- Straight middle length of a robot's upper arm. It joins two castings whose flat faces are 194 mm apart and parallel.
- Both faces are 108 mm wide (y), with R14 corners. From front to rear (x) they measure 112 mm at the corners and swell to 113.7 mm at y = 0. Datum: the centre of that section.
- Lower casting: M8 threads at (±43, ±17.5).
- Upper casting: a 10 mm floor with clearance holes for M8 at (±41, ±36), reached from above.
- Both castings have 6 mm dowel holes at (±47, 0), one of each pair slotted.
- Cables run through the middle. Keep 56 × 82 mm (x by y) open.
- Worst bending: 400 N m, front to rear. The joints are sealed against coolant.
- Other arm lengths may follow, with the same castings.
- Needed: 500 a year.

The section is the same from end to end and the length may change, so an extrusion fits. A new arm length is then only another saw cut, with both ends milled flat and parallel, and tie bolts to match, 6 mm longer than the spacer. 6063-T6 extrudes well in hollow shapes.

A 4 mm wall gives a section modulus of about 54 cm³ before the inner ribs are counted. At 400 N m that is 7 MPa.

The screw places are drawn into the profile as thickened ports along front and rear, which leaves 69 mm clear between them. Four long M8 tie bolts pass through the spacer into the lower casting. Their heads sink 10 mm into 14 mm counterbores, so the upper face stays free. At 86 mm spacing each bolt takes 400 / 0.086 / 2 = 2.3 kN.

The upper casting's screws go into M8 threads, cut 17 mm deep in 6 mm holes that the die leaves and a drill first opens to tapping size. Dowel holes at both ends set the position.

The part in build123d (millimetres):

```python
"""Arm spacer. The brief's datum, the centre of the section, lies at x = -15, y = 0 here; the lower face is at z = 113, the upper one at z = 307."""

import math
from typing import NamedTuple
from build123d import *

DRAFT = math.tan(math.radians(1.2))  # all castings part at y = 0, where their faces rise to a low ridge
PITCH = {3: 0.5, 4: 0.7, 5: 0.8, 6: 1, 8: 1.25}
CLEAR = {3: 3.4, 4: 4.5, 5: 5.5, 6: 6.6, 8: 9, 10: 11}
SHOULDERED = "shouldered"  # a screw with a plain shoulder, 1 mm thicker than its thread and as long as its grip
CUT = Mode.SUBTRACT


def polar(radius, degrees, centre=(0, 0)):
    return centre[0] + radius * math.cos(math.radians(degrees)), centre[1] + radius * math.sin(math.radians(degrees))


def corners(x, y):
    return [(x, -y), (x, y), (-x, y), (-x, -y)]


def section(half, low, high, r_low, r_high, keel=1):
    """A rounded box section; the faces at low and high fall away from the parting by the draft, the low one keel times as much."""
    ridge = 30
    return [(half - r_low, low + r_low, r_low), (half - r_high, high - r_high, r_high), (0, high + (half - r_high) * DRAFT - ridge, ridge),
            (r_high - half, high - r_high, r_high), (r_low - half, low + r_low, r_low), (0, low - (half - r_low) * DRAFT * keel + ridge, ridge)]


def arcs(circles, inset=0):
    """An outline is a band drawn anticlockwise round circles (x, y, r), hollow where r is negative: its arcs as centre, radius, start, sweep."""
    normals = [math.degrees(math.atan2(b[1] - a[1], b[0] - a[0]) - math.acos((a[2] - b[2]) / math.dist(a[:2], b[:2])))
               for a, b in zip(circles, circles[1:] + circles[:1])]
    found = []
    for (x, y, r), start, end in zip(circles, normals[-1:] + normals, normals):
        sweep = (end - start) % 360 if r > 0 else -((start - end) % 360)
        radius = max(r - inset, 1) if r > 0 else r - inset
        shift = (r - inset - radius) / math.cos(math.radians(sweep / 2))
        found.append((polar(shift, start + sweep / 2, (x, y)), radius, start, sweep))
    return found


def outline(circles, inset=0):
    bows = [[polar(r, start + sweep * part, centre) for part in (0, 0.5, 1)] for centre, r, start, sweep in arcs(circles, inset)]
    return Wire([edge for a, b in zip(bows, bows[1:] + bows[:1]) for edge in (Edge.make_three_point_arc(*a), Edge.make_line(a[2], b[0]))])


def prism(place, circles, low, high, inset=0):
    return Solid.extrude(Face(outline(circles, inset)), (0, 0, high - low)).moved(place * Pos(0, 0, low))


def turned(profile, place=Location()):
    """A solid of revolution from (radius, z) points."""
    return Solid.revolve(Face(Wire.make_polygon([(r, 0, z) for r, z in profile])), 360, Axis.Z).moved(place)


def rod(place, diameter, low, high, taper=0):
    return turned([(0, low), (diameter / 2, low), (diameter / 2 - taper * (high - low), high), (0, high)], place)


class Bolts(NamedTuple):
    """Screws in a pattern; place lies on the joint face and looks toward the heads."""
    place: Location
    points: list
    m: int
    length: float
    grip: float
    through: float = 0  # wall of a thread that runs right through
    kind: str = "ISO4762"
    washer: float = 0  # its share of the grip

    @property
    def hole(self):
        return CLEAR[self.m + (self.kind == SHOULDERED)]

    @property
    def thread(self):
        return math.ceil(self.through + 2 * PITCH[self.m] if self.through else self.length - self.grip + 1.5 * PITCH[self.m])

    @property
    def drilled(self):
        return self.thread + math.ceil(2 * PITCH[self.m])

    def spots(self, z=0):
        return [self.place * Pos(x, y, z) for x, y in self.points]

    def heads(self, link=Location()):
        return [link * spot for spot in self.spots(self.grip)]

    def seats(self, link=Location()):
        return [link * spot for spot in self.spots(self.grip - self.washer)]

    def moved(self, place):
        return self._replace(place=place * self.place)

    def tapped(self):
        r, core = self.m / 2, (self.m - PITCH[self.m]) / 2
        profile = [(0, 0.5), (r, 0.5), (r, -self.thread), (core, -self.thread), (core, -self.drilled), (0, -self.drilled - 0.36 * core)]
        return [turned(profile, spot) for spot in self.spots()]

    def clear(self):
        return [rod(spot, self.hole, -1, self.grip + 1) for spot in self.spots()]

    def threads(self):
        return [{"male": False, "d": self.m, "pitch": PITCH[self.m], "from": list(a.position), "to": list(b.position)}
                for a, b in zip(self.spots(), self.spots(-self.through or -self.thread))]


class Dowels(NamedTuple):
    """ISO 2338 pins, half in each of two pieces."""
    place: Location
    points: list
    d: float = 6
    length: float = 12

    @property
    def depth(self):
        return self.length / 2 + 1

    @property
    def slot(self):
        """In the loose piece the second hole is a slot that points at the first: its two centres."""
        (x0, y0), (x1, y1) = self.points
        return [polar(reach, math.degrees(math.atan2(y1 - y0, x1 - x0)), (x1, y1)) for reach in (-0.5, 0.5)]

    def holes(self, loose=False):
        holes = [rod(self.place * Pos(x, y), self.d, -self.depth, self.depth) for x, y in self.points]
        return [holes[0], prism(self.place, [(x, y, self.d / 2) for x, y in self.slot], -self.depth, self.depth)] if loose else holes

    def pins(self, link):
        return [link * self.place * Pos(x, y, -self.length / 2) for x, y in self.points]


ARM_X, ARM_DEPTH, ARM_HALF, ARM_R, ARM_WALL = -15, 112, 54, 14, 4
SPACER_LOW, SPACER_TOP = 113, 307
ACROSS = Rot(0, 0, 90)  # sections of the upper arm: their height runs to the rear
TIE_HOLES = [(ARM_X + x, y) for x, y in corners(43, 17.5)]
FORK_HOLES = [(ARM_X + x, y) for x, y in corners(41, 36)]
FORK_FLOOR = 10
TIE_ACCESS, TIE_SUNK = 14, 10
TIE_BOLTS = Bolts(Pos(0, 0, SPACER_LOW), TIE_HOLES, 8, 200, SPACER_TOP - SPACER_LOW - TIE_SUNK)
FLOOR_BOLTS = Bolts(Pos(0, 0, SPACER_TOP), FORK_HOLES, 8, 25, FORK_FLOOR)
ARM_DOWELS = [Dowels(Pos(0, 0, z), [(ARM_X - 47, 0), (ARM_X + 47, 0)]) for z in (SPACER_LOW, SPACER_TOP)]


def arm_section(half=ARM_HALF, rear=ARM_DEPTH / 2 - ARM_X):
    return section(half, -ARM_X - ARM_DEPTH / 2, rear, ARM_R, ARM_R)


def spacer_profile():
    """The extruded section, with ports for the tie bolts and the upper casting's screws, and two ribs for the dowels."""
    with BuildSketch() as profile:
        with BuildSketch() as hollow:
            add(Face(outline(arm_section(), ARM_WALL)).moved(ACROSS))
            for points, width in ((TIE_HOLES, 17), (ARM_DOWELS[0].points, 10), (FORK_HOLES, 13)):
                for x, y in points:
                    with Locations((x + math.copysign(10, x - ARM_X), y)):
                        SlotCenterToCenter(20, width, mode=CUT)
            rim = outline(arm_section(), ARM_WALL).moved(ACROSS)
            fillet([corner for corner in hollow.vertices() if rim.distance_to(corner) < 0.01 and abs(corner.X - ARM_X) > 30], 1)
        add(Face(outline(arm_section())).moved(ACROSS))
        add(hollow.sketch, mode=CUT)
        with Locations(TIE_HOLES):
            Circle(CLEAR[8] / 2, mode=CUT)
        with Locations(FORK_HOLES):
            Circle(3, mode=CUT)
    return profile.sketch


with BuildPart() as spacer:
    extrude(spacer_profile().moved(Pos(0, 0, SPACER_LOW)), SPACER_TOP - SPACER_LOW, dir=(0, 0, 1))
    add([rod(spot, TIE_ACCESS, 0, TIE_SUNK) for spot in TIE_BOLTS.heads()], mode=CUT)
    add(FLOOR_BOLTS.tapped() + ARM_DOWELS[0].holes() + ARM_DOWELS[1].holes(), mode=CUT)

result = spacer.part
```
